- Needed: a housing for the two bearings of a small cross shaft in a robot's aluminium wrist fork, to be fitted from outside.
- Datum: the fork's roll axis, with distances outward along the cross shaft.
- The fork has a Ø26 bore from the gear chamber to its outer face at 43 mm. Beyond the face, Ø32 is free.
- A mitre gear's back stands at 21 mm, and a pulley begins at 49 mm.
- Shaft: Ø8, up to 6,000 rpm, in two 8 × 19 × 6 ball bearings. The belt pulls with up to 190 N at 54 mm.
- Grease in the gear chamber, at up to 0.2 bar, must not reach the belt, either along the shaft or round the housing.
- Two in each wrist, 600 a year.

The belt pulls outside the bearings, so I set them as far apart as the room allows, at 21 to 27 and 43 to 49 mm. The outer one then carries 190 × 30 / 22 = 260 N from the belt.

The sleeve is turned from C45. Its body is Ø25.97, to slide into the fork. A Ø30 collar from 43 to 49 mm rests on the fork's face and sets the depth. Both bearing seats are bored to 18.99 mm for a press fit.

Behind the inner bearing, a Ø14 seat takes a lip seal, 8 × 14 × 4, so the gears' grease cannot pass along the shaft to the outer bearing and the belt. A groove 2 mm wide, with a Ø23.6 root, takes an O-ring of 1.5 mm cord, squeezed by about 20%.

A set screw from the fork holds the sleeve. It presses 32 mm out, where the wall is about 6 mm thick.

CAD program (CadQuery, mm):

```python
"""Bearing sleeve."""

import cadquery as cq

BEARINGS = {"6812": (60, 78, 10), "6810": (50, 65, 7), "6806": (30, 42, 7), "6803": (17, 26, 5), "6001": (12, 28, 8), "698": (8, 19, 6), "688": (8, 16, 5), "MR128": (8, 12, 3.5)}
SEAT = {size: d - 0.01 for size, (_, d, _) in BEARINGS.items()}  # M7, for the outer rings
ROD_SEAL = (8, 14, 4)
THIN_GROOVE_W = 2
THIN_GROOVE_H = 1.2
MITRE_BACK = 21
CHEEK = 43
SLEEVE_D, SLEEVE_END = 26, 49
SLEEVE_SEAL_Z = MITRE_BACK + 7  # behind the inner bearing
SLEEVE_BORE = [(SEAT["698"], SLEEVE_END), (SEAT["698"], SLEEVE_END - 6), (16, SLEEVE_END - 6), (16, SLEEVE_END - 7), (12, SLEEVE_END - 7),
               (12, SLEEVE_SEAL_Z + ROD_SEAL[2]), (ROD_SEAL[1], SLEEVE_SEAL_Z + ROD_SEAL[2]), (ROD_SEAL[1], SLEEVE_SEAL_Z), (16, SLEEVE_SEAL_Z),
               (16, MITRE_BACK + 6), (SEAT["698"], MITRE_BACK + 6), (SEAT["698"], MITRE_BACK)]
RING_Z = {"sleeve": 39, "trunnion": 29, "reducer": -5}  # their grooves
SLEEVE = [(SLEEVE_D - 0.03, MITRE_BACK), (SLEEVE_D - 0.03, CHEEK), (30, CHEEK), (30, SLEEVE_END), *SLEEVE_BORE]


def ringed(profile, z):
    """A turned piece with an O-ring's groove in the spigot that closes a gear chamber."""
    root, low = SLEEVE_D - 2 * THIN_GROOVE_H, z - THIN_GROOVE_W / 2
    groove = (
        cq.Workplane("XY", origin=(0, 0, low))
        .circle((SLEEVE_D + 1) / 2)
        .circle(root / 2)
        .extrude(THIN_GROOVE_W)
    )
    return (
        cq.Workplane("XZ")
        .polyline([(d / 2, height) for d, height in profile])
        .close()
        .revolve(360, (0, 0, 0), (0, 1, 0))
        .cut(groove)
    )


sleeve = ringed(SLEEVE, RING_Z["sleeve"])

# outer rims
sleeve = sleeve.edges("<Z or >Z").filter(lambda e: e.radius() > SEAT["698"] / 2 + 1).chamfer(0.5)

# mouths of the bearing seats
sleeve = sleeve.edges("<Z or >Z").filter(lambda e: e.radius() < SEAT["698"] / 2 + 1).chamfer(0.3)

# mouth of the rod seal's seat
result = (
    sleeve.edges("%CIRCLE")
    .filter(lambda e: abs(e.Center().z - SLEEVE_SEAL_Z) < 0.01 and abs(e.radius() - ROD_SEAL[1] / 2) < 0.01)
    .chamfer(0.3)
)
```
